A robot's head nods about this shaft, which stays fixed in the neck while the head's bearings, and a motor riding in the head, work round it. Along the axis from the middle, the neck's block reaches 25 mm each way with an 18 mm bore and an M5 screw from above at 0. The bearings, 15 mm bore, lie from 26 to 33 mm on both sides. On the left a clamping coupling grips from 39 to 50 mm with a 12 mm D-bore whose flat is 5 mm above the axis. On the right an angle encoder, mounted at 36 mm, reads a 6 × 3 mm magnet on the shaft's end. Torque reaches 7 N m, the head weighs 3.5 kg, and the air carries disinfectant mist. Quantity: 200 a year.

All interfaces but the coupling's flat and the neck's screw are round and on one axis, so the shaft is turned from 303 stainless, which machines easily. It stands a peroxide mist, but chlorine pits it: a robot that sprays a chlorine disinfectant needs this shaft in 316. A collet holds it from each end in turn.

The middle is 18 mm and reaches 26 mm each way. Its shoulders set the bearings and keep them 1 mm off the neck's block. The 15 mm seats have a light interference. The left end drops to 12 mm for the coupling, with a milled flat, and the shaft ends at 50 mm. The right end stops at 35 mm, 1 mm short of the encoder, with a 3 mm deep pocket that takes the magnet flush.

An M5 thread crosses the middle for the neck's screw, which carries the torque: 7 / 0.009 = 780 N over 14.2 mm² is 55 MPa in shear. The 12 mm end sees about 21 MPa in torsion before the flat is allowed for.

The model, in CadQuery:

```python
"""Tilt shaft. One end has a flat for the coupling, the other takes the encoder's magnet. z runs along the axis, from the middle to the left, and y is up."""

import cadquery as cq

LEAD_IN = 0.5
SLIP = 0.05
TIGHT = 0.01
TILT_BEARING = (15, 28, 7)  # 6902
SHAFT_D, SHAFT_MID, SHAFT_ENDS = 18, 26, (35, 50)
STUB_D, STUB_L, STUB_FLAT = 12, 13, 5  # the end that the coupling grips


def turned(profile):
    """A round piece about z from its half section, radius and height."""
    return cq.Workplane("XZ").polyline(profile).close().revolve(360, (0, 0), (0, 1))


SHAFT_SEAT, SHAFT_R, STUB_R, STUB_X = (TILT_BEARING[0] + TIGHT) / 2, (SHAFT_D - SLIP) / 2, (STUB_D - SLIP) / 2, SHAFT_ENDS[1] - STUB_L
SHAFT_PROFILE = [
    (3.05, -SHAFT_ENDS[0]), (SHAFT_SEAT - LEAD_IN, -SHAFT_ENDS[0]), (SHAFT_SEAT, LEAD_IN - SHAFT_ENDS[0]), (SHAFT_SEAT, -SHAFT_MID), (SHAFT_R - 0.3, -SHAFT_MID), (SHAFT_R, 0.3 - SHAFT_MID),
    (SHAFT_R, SHAFT_MID - 0.3), (SHAFT_R - 0.3, SHAFT_MID), (SHAFT_SEAT, SHAFT_MID), (SHAFT_SEAT, STUB_X - LEAD_IN), (SHAFT_SEAT - LEAD_IN, STUB_X),
    (STUB_R, STUB_X), (STUB_R, SHAFT_ENDS[1] - LEAD_IN), (STUB_R - LEAD_IN, SHAFT_ENDS[1]), (0, SHAFT_ENDS[1]), (0, 3 - SHAFT_ENDS[0]), (3.05, 3 - SHAFT_ENDS[0]),
]  # fmt: skip

cross_hole = cq.Workplane("XZ").circle(5 / 2).extrude(SHAFT_D, both=True)
flat = cq.Workplane("XY").box(STUB_D, STUB_D, STUB_L, centered=(True, False, False)).translate((0, STUB_FLAT, STUB_X + 1))

result = turned(SHAFT_PROFILE).cut(cross_hole).cut(flat)
```
